- Closes the chassis of a wheeled robot and carries its leg. One per robot, 50 a year.
- Datum: centre of the top face; x across, y to the rear.
- Leg pedestal: two upright cheeks at x ±93, with M10 holes at y −44, −20, 180 and 204 and 6 mm dowels at y −32 and 192. Pitching moment up to 650 N m, all of it on the cheek at x 93, which holds the drive.
- Underneath: two 10 mm walls centred on x ±125, M6 threads at y −258, −62 and 235; wheel spring guides, M6, at x ±212, y −120.
- Scanners pass upward at x 247, y −282 and diagonally opposite: 56 mm squares standing on a corner. Their brackets have M4 threads at (181, −312) and (277, −216), and likewise opposite.
- Sheet-metal skirt round it, 597 x 667 mm inside, with corners of radius 48.5. Its M4 screws enter the side edges at y ±30 and ±180, 6 mm below the top face; those of its lid enter the top face at (±225, ±190). Emergency stop buttons sit in the two corners without scanners.
- Electronic units stand on top; cables rise at (0, −200) and (±178, −40).
- Top surface flush where sheet metal or units lie over screws.

The leg's moment governs. The front and rear screw groups stand 224 mm apart, so 650 N m pulls with 2.9 kN, or 1.45 kN on each of the two M10 screws at that end of the driven cheek. The plate passes the 2.9 kN to a wall 32 mm away. Against an upward pull the wall holds only at its M6 screws, and the rear one stands another 43 mm back, so 54 mm from the middle of its group. Over 60 mm of 12 mm plate that is 2,900 × 54 / (60 × 12² / 6) = 109 MPa, under half the yield of S235. The M6 screw sees 2,900 / 20.1 = 144 MPa, little for class 10.9.

Twelve millimetres also gives the M10 screws a full thread in the plate itself, and room in the side edges for the skirt's M4 threads.

The blank is laser-cut, 597 x 658 mm. Two opposite corners are cut out for the scanners; the other two are cut back as well. Screws that go down into walls, spring guides and scanner brackets are countersunk. Units screw into tapped holes. Three 38 mm holes take grommets for the cables. The dowel holes are reamed together with the cheeks.

The model, in FreeCAD:

```python
"""Top plate. The origin is the centre of the underside, with z up; the top face is at z = 12."""

import math
import FreeCAD as App
import Part
from FreeCAD import Vector

X = Vector(1, 0, 0)
Y = Vector(0, 1, 0)
Z = Vector(0, 0, 1)
PITCH = {4: 0.7}
CLEAR = {4: 4.5, 6: 6.6}
DOWEL_GRIP = 0.02
SEAM = 1
LEG_Y = 80  # leg, torso and head stand behind the middle of the deck
BARREL_HALF = 82
CHEEK_T, CHEEK_SCREWS, CHEEK_DOWELS = 20, (-124, -100, 100, 124), (-112, 112)
BASE_W = 600
BASE_L = 670
SKIN = 1.5
SKIRT_SCREW_Y = (-180, -30)
TOP_T = 12
WALL_X = 120
WALL_T = 10
SWING_X = 206
SWING_T = 12
SPRING_Y = -120
CABLE_WAY_D = 38


def grid(xs, ys, z=TOP_T):
    return [Vector(x, y, z) for x in xs for y in ys]


def plain(spots, d):
    """Holes through the plate, from its top face."""
    return [Part.makeCylinder(d / 2, TOP_T + 2, at + Z, -Z) for at in spots]


def clearance(spots, m):
    """Screw holes through the plate, with a 90 degree countersink."""
    mouth = round(2.24 * m, 2) / 2
    sinks = [Part.makeCone(mouth + 1, 0, mouth + 1, at + Z, -Z) for at in spots]
    return [hole.fuse(sink) for hole, sink in zip(plain(spots, CLEAR[m]), sinks)]


def tapped(at, along, m, length):
    """A blind thread, with the core drilled two pitches deeper."""
    core = (m - PITCH[m]) / 2
    depth = length + 2 * PITCH[m]
    thread = Part.makeCylinder(m / 2, length + 1, at - along, along)
    drilled = Part.makeCylinder(core, depth, at, along)
    tip = Part.makeCone(core, 0, 0.6 * core, at + along * depth, along)
    return thread.multiFuse([drilled, tip])


def shape_of(line):
    """A face through the points (x, y, corner radius), with a right angle at each corner."""
    arcs = []
    for before, p, after in zip([line[-1], *line[:-1]], line, [*line[1:], line[0]]):
        corner = Vector(p[0], p[1], 0)
        a = (Vector(before[0], before[1], 0) - corner).normalize() * p[2]
        b = (Vector(after[0], after[1], 0) - corner).normalize() * p[2]
        middle = corner + (a + b) * (1 - math.sqrt(0.5))
        arcs.append((corner + a, middle, corner + b))
    edges = []
    for arc, following in zip(arcs, [*arcs[1:], arcs[0]]):
        edges.append(Part.Arc(*arc).toShape())
        edges.append(Part.LineSegment(arc[2], following[0]).toShape())
    return Part.Face(Part.Wire(edges))


# Length of each bought, cased unit with a foot at each end of its length
UNITS = {
    "Arm converter": 170,
    "Logic converter": 70,
    "Wheel driver": 140,
    "Contactor": 60,
    "Brake chopper": 70,
    "Fuse block": 110,
    "Safety relay": 100,
    "Base controller": 140,
}
# Name, centre and direction of the length
ON_TOP = [
    ("Arm converter", Vector(-166, 95, TOP_T), Y),
    ("Arm converter", Vector(166, 95, TOP_T), Y),
    ("Wheel driver", Vector(122, -125, TOP_T), X),
    ("Base controller", Vector(-122, -125, TOP_T), X),
    ("Contactor", Vector(20, -125, TOP_T), Y),
    ("Contactor", Vector(-20, -125, TOP_T), Y),
    ("Fuse block", Vector(88, -212, TOP_T), X),
    ("Safety relay", Vector(-85, -212, TOP_T), X),
    ("Brake chopper", Vector(163, 216, TOP_T), X),
    ("Logic converter", Vector(-163, 216, TOP_T), X),
]


def unit_spots(name, at, way):
    reach = UNITS[name] / 2 + 1.25 * 4 + 1
    return [at - way * reach, at + way * reach]


def half_turn(line):
    return [(-x, -y, r) for x, y, r in line]


CABLE_WAYS = {
    "front": Vector(0, -200, TOP_T),
    "right": Vector(-178, -40, TOP_T),
    "left": Vector(178, -40, TOP_T),
}
TOP_SCREW_Y = (-258, -62, 235)

w, l = BASE_W / 2 - SKIN, BASE_L / 2 - 6
front = [(-w, -222, 4), (-187, -222, 10), (-187, -l, 4), (198, -l, 4), (198, -233, 2), (w, -233, 4)]
plate = shape_of(front + half_turn(front)).extrude(Z * TOP_T)

top_screws = grid((-WALL_X - WALL_T / 2, WALL_X + WALL_T / 2), TOP_SCREW_Y)
spring_screws = grid((-SWING_X - SWING_T / 2, SWING_X + SWING_T / 2), [SPRING_Y])
mount_screws = [Vector(side * x, side * y, TOP_T) for side in (1, -1) for x, y in ((181, -312), (277, -216))]
skirt_spots = grid((-225, 225), (-190, 190))

cheek_x = BARREL_HALF + SEAM + CHEEK_T / 2
cheek_holes = grid((-cheek_x, cheek_x), [LEG_Y + y for y in CHEEK_SCREWS])
pedestal_dowels = grid((-cheek_x, cheek_x), [LEG_Y + y for y in CHEEK_DOWELS])

holes = clearance(top_screws + spring_screws, 6)
holes += clearance(mount_screws, 4)
holes += plain(skirt_spots, 4)
for name, at, way in ON_TOP:
    holes += plain(unit_spots(name, at, way), 4)
holes += plain(CABLE_WAYS.values(), CABLE_WAY_D)
holes += plain(cheek_holes, 10)
holes += plain(pedestal_dowels, 6 - DOWEL_GRIP)  # under size to grip the dowel

# Threads for the skirt's screws, in the plate's sides
for side in (-1, 1):
    for at in grid([side * w], [*SKIRT_SCREW_Y, *(-y for y in SKIRT_SCREW_Y)], TOP_T / 2):
        holes.append(tapped(at, X * -side, 4, 10))

result = plate.cut(holes).removeSplitter()
Part.show(result)
```
